- Turning work table with its spindle, for a small milling machine. Work face at least 100 mm across.
- Datum: the iron seat it turns on, z 0, 82 to 110 mm across.
- Below: gear with a 36 mm bore and 8 mm web, held by six M4 screws at 23.5 mm radius, with a 4.5 mm oil hole through the web at 22.5 mm radius, midway between two screws; 36 mm journal bore, z -11 to -18; 30 mm bearing cone, z -20 to -32; plate to z -37; M30 x 1.5 nut to z -46.
- Centre: hard Morse 2 sleeve, flush with the face; head 24.035 x 26 mm, tail 20.5 mm, 66 mm long. Shanks reach 75 mm below the face; the machine table is at z -49.
- Two clamp toes, 23 mm wide and 3.7 mm thick, press down at z 9, reaching in to 53 mm radius: 1.1 kN each, at any angle.
- Takes 12 mm ISO 299 T-nuts.
- Oiled from the rim; read in degrees.
- 1,000 N on the face. 1,500 a year.

Platter and spindle are one iron casting, so seat, journal and bearing diameter can be turned true to each other. Iron also runs well on an oiled iron seat.

The face is at z 27. A 75 mm shank then ends 1 mm above the machine table.

A 4 mm groove round the rim takes the clamp toes and leaves a 9 mm lip under them. Three T-slots at 120° run out through the rim. Their floors are level with the groove, because a deeper 19 mm slot would leave a 23 mm toe only 2 mm of support at each end. The slots are therefore 18 mm deep, with 10 mm lips over the nuts.

The sleeve's head is pressed into solid platter. Below it the bore is 21 mm, clear of the tail, so the spindle is not swollen. Drilled oilways run between the slots to the seat, gear teeth and journal. Degree lines are cut on the lower rim.

The part in CadQuery (millimetres):

```python
"""Table. Here z 0 is the machine table, so the seat, the brief's z 0, is at z 49."""

from math import cos, radians, sin
import cadquery as cq

EDGE = 0.5
PITCH = {3: 0.5, 4: 0.7, 5: 0.8, 6: 1, 12: 1, 30: 1.5}  # of the metric threads used
RUN_OUT = 2  # pitches of core hole under a blind thread
TICK_DEPTH, TICK_WIDTH = 0.25, 0.3
MODULE = 1
TEETH = 72
SEAT_Z = 49
HUB_Z = 40
TABLE_D = 110
TABLE_TOP = 76
TABLE_UNDER = SEAT_Z
GROOVE_D, GROOVE_Z, GROOVE_W = 102, 58, 4
SLOTS, SLOT_END_R, SLOT_CHAMFER = 3, 33, 0.7
SLOT_W, SLOT_HEAD_W, SLOT_HEAD_H = 12, 19, 8  # ISO 299 T-slot 12, but only as deep as the rim groove
RING_RADII, RING_W = (23, 34, 45), 2
TABLE_TICKS = [(a, 6 if a % 10 == 0 else 4.5 if a % 5 == 0 else 3) for a in range(360)]
OILER_D, OILER_Z, OILER_ANGLE = 6, 67.5, -60
OILWAY_D, OUTLET_D, SEAT_OIL_R, SPINDLE_OIL_R, SPINDLE_OIL_ANGLE = 4, 3, 48, 22.5, 60
OILWAYS = {OILER_ANGLE: (SEAT_OIL_R, MODULE * TEETH / 2), SPINDLE_OIL_ANGLE: (SPINDLE_OIL_R,)}  # each oiler's outlets
SOCKET_HEAD_D, SOCKET_CHAMFER = 24, 0.7
SOCKET_HEAD_L = 26
SPINDLE_BORE = 21
SPINDLE_D = 30
BEARING_W = 12
CONE_SEAT_D = SPINDLE_D - 0.01
SPINDLE_END = 3
NUT_H = 9
PLATE_H = 5
PLATE_Z = SPINDLE_END + NUT_H
BEARING_Z = PLATE_Z + PLATE_H + BEARING_W
SPINDLE_RELIEF = (27.8, PLATE_Z, PLATE_Z + 3)
SPIGOT_D, JOURNAL_Z, SPIGOT_Z = 36, BEARING_Z + 1, HUB_Z + 1
WHEEL_SEAT_D = SPIGOT_D - 0.01  # g5: centres the wheel, and lets it come off when it is worn
WHEEL_SCREWS, WHEEL_SCREW_R, WHEEL_SCREW_ANGLE, WHEEL_THREAD = 6, 23.5, 30, 7.5
PLAY = 0.03
PIN_FIT = 0.02


def polar(r, angle):
    return r * cos(radians(angle)), r * sin(radians(angle))


def radial(r, angle, z):
    """A plane on a round face, looking outward."""
    return cq.Plane((*polar(r, angle), z), normal=(*polar(1, angle), 0))


def facing(way, x, y, z):
    return cq.Plane((x, y, z), normal=way)


DOWN = (0, 0, -1)
WHEEL_HOLES = [polar(WHEEL_SCREW_R, WHEEL_SCREW_ANGLE + k * 360 / WHEEL_SCREWS) for k in range(WHEEL_SCREWS)]


def drilled(d, depth, on):
    """A blind hole that ends in the drill's point."""
    drill = (
        cq.Workplane("XZ")
        .polyline([(0, 0), (d / 2, 0), (d / 2, -depth), (0, -depth - 0.3 * d)])
        .close()
        .revolve()
    )
    return drill.val().moved(cq.Location(on))


def engraving(d, z, ticks):
    """Scale lines, each (angle, length), that start at the edge z."""
    r = d / 2
    vee = cq.Wire.makePolygon(
        [cq.Vector(r - TICK_DEPTH, 0, z),
         cq.Vector(r + TICK_DEPTH, -TICK_WIDTH, z),
         cq.Vector(r + TICK_DEPTH, TICK_WIDTH, z)],
        close=True,
    )
    return cq.Compound.makeCompound([
        cq.Solid.extrudeLinear(vee, [], cq.Vector(0, 0, length)).rotate(
            cq.Vector(0, 0, 0), cq.Vector(0, 0, 1), angle)
        for angle, length in ticks
    ])


relief_d, relief_z0, relief_z1 = SPINDLE_RELIEF
journal_d = SPIGOT_D - PLAY
table = (
    cq.Workplane("XZ")
    .polyline([
        (SPINDLE_BORE / 2, SPINDLE_END),
        (SPINDLE_D / 2 - 2 * EDGE, SPINDLE_END),
        (SPINDLE_D / 2, SPINDLE_END + 2 * EDGE),  # M30 x 1.5
        (SPINDLE_D / 2, relief_z0),
        (relief_d / 2, relief_z0),
        (relief_d / 2, relief_z1),
        (CONE_SEAT_D / 2, relief_z1),
        (CONE_SEAT_D / 2, JOURNAL_Z),
        (journal_d / 2 - EDGE, JOURNAL_Z),
        (journal_d / 2, JOURNAL_Z + EDGE),
        (journal_d / 2, SPIGOT_Z),
        (WHEEL_SEAT_D / 2, SPIGOT_Z),
        (WHEEL_SEAT_D / 2, TABLE_UNDER),
        (TABLE_D / 2 - EDGE, TABLE_UNDER),
        (TABLE_D / 2, TABLE_UNDER + EDGE),
        (TABLE_D / 2, GROOVE_Z),
        (GROOVE_D / 2, GROOVE_Z),
        (GROOVE_D / 2, GROOVE_Z + GROOVE_W),
        (TABLE_D / 2, GROOVE_Z + GROOVE_W),
        (TABLE_D / 2, TABLE_TOP - EDGE),
        (TABLE_D / 2 - EDGE, TABLE_TOP),
        (SOCKET_HEAD_D / 2 + SOCKET_CHAMFER, TABLE_TOP),
        (SOCKET_HEAD_D / 2, TABLE_TOP - SOCKET_CHAMFER),
        (SOCKET_HEAD_D / 2, TABLE_TOP - SOCKET_HEAD_L),
        (SPINDLE_BORE / 2, TABLE_TOP - SOCKET_HEAD_L),
    ])
    .close()
    .revolve()
)

# Centring rings and T-slots
for r in RING_RADII:
    table = table.cut(cq.Workplane("XZ").moveTo(r, TABLE_TOP).circle(RING_W / 2).revolve())
for width, z, height, taper in ((SLOT_W, GROOVE_Z, TABLE_TOP - GROOVE_Z, 0), (SLOT_HEAD_W, GROOVE_Z, SLOT_HEAD_H, 0),
                                (SLOT_W, TABLE_TOP - SLOT_CHAMFER, 2 * SLOT_CHAMFER, -45)):
    table = table.cut(
        cq.Workplane("XY", origin=(0, 0, z))
        .polarArray(TABLE_D / 2, 0, 360, SLOTS)
        .slot2D(TABLE_D - 2 * SLOT_END_R + width, width)
        .extrude(height, taper=taper)
    )

# One oiler feeds the seat and the wheel's teeth, the other the journal and the bearing
for angle, outlets in OILWAYS.items():
    oiler = radial(TABLE_D / 2, angle, OILER_Z)
    table = table.cut(drilled(OILER_D - PIN_FIT, OILER_D + 1, oiler))
    table = table.cut(drilled(OILWAY_D, TABLE_D / 2 - min(outlets) + 3, oiler))
    for r in outlets:
        table = table.cut(drilled(OUTLET_D, OILER_Z - TABLE_UNDER, facing(DOWN, *polar(r, angle), TABLE_UNDER)))

# Blind tapped holes with their core holes
for d, depth in ((4, WHEEL_THREAD), (4 - PITCH[4], WHEEL_THREAD + RUN_OUT * PITCH[4])):
    table = table.cut(
        cq.Workplane("XY", origin=(0, 0, TABLE_UNDER)).pushPoints(WHEEL_HOLES).circle(d / 2).extrude(depth)
    )

table = table.cut(engraving(TABLE_D, TABLE_UNDER, TABLE_TICKS))

result = table
```
